Tools are bolted to a robot arm here, and a small circuit board serves them from inside. Datum: the tool face, z going up into the arm, angles about the axis.

- Tool face to ISO 9409-1-50-4-M6: 63 mm spigot, 31.5 mm recess, four M6 on a 50 mm circle from 45 degrees, 6 mm dowel at 180 degrees.
- Arm: a collar with a 65 mm bore, 11.15 mm deep, its face at z = 31.15. Six radial M3 screws at z = 38.6, from 30 degrees. Screw heads inside it hang down to z = 37.
- Board: 52 mm across, 1.6 mm thick, on 3 mm spacers, with three M2.5 screws on a 44 mm circle at 110, 200 and 350 degrees.
- Socket: M8 x 1, through the side at 60 degrees, z = 21.3.
- 5 kg tools; the joint can put out 28 N m.
- Within 80 mm diameter. Ten a year.

The standard fixes the lower face and the joint fixes the upper end, so the work is in the 31 mm between them. I turn a cup from 6061-T6, from both ends, then drill it in a jig and anodise it.

The cup's bore is 55 mm, which takes the 52 mm board. Its floor lies at z = 14.3. The M6 holes are drilled 11.5 mm deep for 8.5 mm of thread, so 2.8 mm of metal still closes them off from the board. Over the centring recess the floor is 8.3 mm thick.

The body is 75 mm across, and its 10 mm wall gives the socket 10 mm of thread. The board's three tapped holes fall between the M6 holes and the dowel's.

The upper spigot is 64.96 mm across and 10.95 mm long, so the shoulder seats first. Its 5 mm wall carries the M3 threads. The joint's 28 N m of twist is shared evenly, 28/(6 x 0.0325) = 144 N a screw. As a tilting moment, 28 N m would put 4 x 28/(6 x 0.065) = 290 N on the worst of them.

CAD program (CadQuery, mm):

```python
"""Tool flange. Z points up into the arm from the joint's centre, so the tool face lies at Z = -82.3."""

from math import cos, radians, sin
import cadquery as cq

PITCH = {2.5: 0.45, 6: 1}
SLIP = 0.04
LEAD_IN = 0.5
WRIST_STEP = 94.65
TOOL_STEP = 82.3


class SMALL:
    """The three wrist joints, laid out like the large one."""
    PORT = 43.5
    OUT = PORT - WRIST_STEP  # where the next link's shoulder meets the output flange
    SPIGOT_R, SPIGOT_BORE_R = 32.5, 27.5
    M, SCREWS, RADIAL_Z = 3, 6, -43.7
    WEB = -40
    SPIGOT_L = WEB - OUT - 0.2


TOOL_R, TOOL_BOSS_R, TOOL_BOSS_H, TOOL_PCR, TOOL_RECESS_R, TOOL_RECESS = 37.5, 31.5, 6.5, 25, 15.75, 6  # ISO 9409-1-50-4-M6
TOOL_FLOOR, TOOL_SOCKET_Z, TOOL_SOCKET_ANGLE = -68, -61, 60
TOOL_SOCKET_D = 8  # M8 x 1 for panel and coupling, IEC 61076-2-104
TOOL_BOARD_PCR = 22
TOOL_BOARD_ANGLES = (50, 140, 290)


def polar(r, angle):
    return r * cos(radians(angle)), r * sin(radians(angle))


def spread(count):
    return [(k + 0.5) * 360 / count for k in range(count)]


def cylinder(r, bottom, top):
    return cq.Workplane("XY", origin=(0, 0, bottom)).circle(r).extrude(top - bottom)


def radial(d, length, angle, z):
    """A round cutter from the axis outward."""
    return cq.Workplane("YZ", origin=(0, 0, z)).circle(d / 2).extrude(length).rotate((0, 0, 0), (0, 0, 1), angle)


def tapped(work, points, m, length):
    return work.pushPoints(points).cboreHole(m - PITCH[m], m, length, length + 3 * PITCH[m])


j, face = SMALL, -TOOL_STEP
spigot_top = j.OUT + j.SPIGOT_L

boss = cylinder(TOOL_BOSS_R, face, face + TOOL_BOSS_H)
body = (
    cylinder(TOOL_R, face + TOOL_BOSS_H, j.OUT)
    .faces("<Z").edges().chamfer(1)
    .faces(">Z").edges().chamfer(LEAD_IN)
)
spigot = cylinder(j.SPIGOT_R - SLIP / 2, j.OUT, spigot_top).faces(">Z").edges().chamfer(LEAD_IN)

flange = (
    boss.union(body).union(spigot)
    .cut(cylinder(j.SPIGOT_BORE_R, TOOL_FLOOR, spigot_top + 1))
    .cut(cylinder(TOOL_RECESS_R, face - 1, face + TOOL_RECESS))
    .faces("<Z").edges().chamfer(LEAD_IN)
)

# Threads for the radial screws of an output flange
for angle in spread(j.SCREWS):
    flange = flange.cut(radial(j.M, j.SPIGOT_R + 1, angle, j.RADIAL_Z))

# Tool screws and locating pin
flange = tapped(flange.faces("<Z").workplane(origin=(0, 0, face)), [polar(TOOL_PCR, a) for a in spread(4)], 6, 8.5)
flange = flange.pushPoints([(-TOOL_PCR, 0)]).hole(6, 7)

# Tool socket
flange = flange.cut(radial(TOOL_SOCKET_D, TOOL_R + 1, TOOL_SOCKET_ANGLE, TOOL_SOCKET_Z))

# Board screws
flange = tapped(
    flange.copyWorkplane(cq.Workplane("XY", origin=(0, 0, TOOL_FLOOR))),
    [polar(TOOL_BOARD_PCR, TOOL_SOCKET_ANGLE + a) for a in TOOL_BOARD_ANGLES], 2.5, 8.5,
)

result = flange
```
